This hub takes a servo motor's torque into a gear unit's cam, through a loose coupling piece. The shaft is 14 mm with a 5 mm key to DIN 6885, and an end screw holds the hub on it.

Three pieces sit round the hub in front of its driving face: the coupling piece, 3.2 mm thick; the cam, 9.6 mm; and a disc, 0.8 mm. Allow 0.1 mm of play behind the coupling piece, 0.1 between it and the cam, and 0.1 in front of the disc. A DIN 471 circlip, 26 x 1.2, closes the stack. Coupling piece and cam have 26.6 mm bores.

The coupling piece drives through two opposite lugs, 7.96 mm wide and 3.5 high, from radius 16.2 to 21. They must be able to slide 0.3 mm in and out. Torque peaks at 6 Nm, at up to 2,000 rpm, in grease. Keep it within 25 mm of length. Five thousand a year.

A 26 mm barrel suits the circlip and leaves the cam its 0.3 mm of float. Behind it stands a 42 mm flange, as wide as the lugs reach. It is 4.8 mm thick, so the lugs end 1.4 mm short of its back. Its two notches are 8 mm wide and open outward from radius 13.2, just outside the barrel, which they leave whole.

The stack fixes the circlip's groove: 4.8 + 0.1 + 3.2 + 0.1 + 9.6 + 0.8 + 0.1 = 18.7 mm from the rear face. The groove is 24.9 mm across and 1.3 wide, and a 2 mm collar in front of it brings the hub to 22 mm.

The keyway runs right through, 16.3 mm across the bore. The key stands 2 mm out of the shaft. At 6 Nm it presses with 6 / 0.007 = 860 N on about 2 x 21 mm, or 20 MPa, which plain C45 takes easily. The hub is turned from bar, its notches are milled and its keyway is broached.

The model, in FreeCAD:

```python
"""Hub. z = 0 on the rear face; the keyway and the notches for the coupling piece (the slider) lie along x."""

import FreeCAD as App
import Part
from FreeCAD import Vector

EDGE = 0.5  # chamfer on the bore's ends and the flange's rear edge
LEAD = 0.3  # chamfer on the front edges of barrel and flange
ball_at = 8.5
inner_race_width = 8.6
cam_shoulder = 1
cam_width = inner_race_width + cam_shoulder
cam_at = ball_at + inner_race_width / 2 - cam_width
hub_d, hub_length, hub_front_at = 26, 22, 17
hub_bore, key_width, key_across = 14, 5, 16.3
clip_groove_d, clip_groove_width = 24.9, 1.3
hub_at = hub_front_at - hub_length
flange_d, end_play = 42, 0.1
slot_width = 8
slot_corner = 2.2
notch_from = 13.2
slider_width = 3.2
slider_at = cam_at - end_play - slider_width
flange_width = slider_at - end_play - hub_at
disc_sheet = 0.8
disc_at = cam_at + cam_width
clip_at = disc_at + disc_sheet + end_play


def half_section(points):
    """A half section through (r, z) points."""
    corners = [Vector(x, 0, z) for x, z in points]
    return Part.Face(Part.makePolygon(corners + corners[:1]))


r, bore, flange, top, groove = hub_d / 2, hub_bore / 2, flange_d / 2, hub_length, clip_at - hub_at
hub = half_section([
    (bore + EDGE, top), (r - LEAD, top), (r, top - LEAD), (r, groove + clip_groove_width),
    (clip_groove_d / 2, groove + clip_groove_width), (clip_groove_d / 2, groove), (r, groove),
    (r, flange_width), (flange - LEAD, flange_width), (flange, flange_width - LEAD), (flange, EDGE), (flange - EDGE, 0),
    (bore + EDGE, 0), (bore, EDGE), (bore, top - EDGE)]).revolve(Vector(0, 0, 0), Vector(0, 0, 1), 360)

notch = Part.makeBox(flange, slot_width, flange_width, Vector(notch_from, -slot_width / 2, 0))
notch = notch.makeFillet(slot_corner, [e for e in notch.Edges if abs(e.CenterOfMass.z - flange_width / 2) < 1e-6])
opposite_notch = notch.rotated(Vector(0, 0, 0), Vector(0, 0, 1), 180)
keyway = Part.makeBox(key_across - bore, key_width, top, Vector(0, -key_width / 2, 0))

result = hub.cut(notch).cut(opposite_notch).cut(keyway).removeSplitter()
Part.show(result)
```
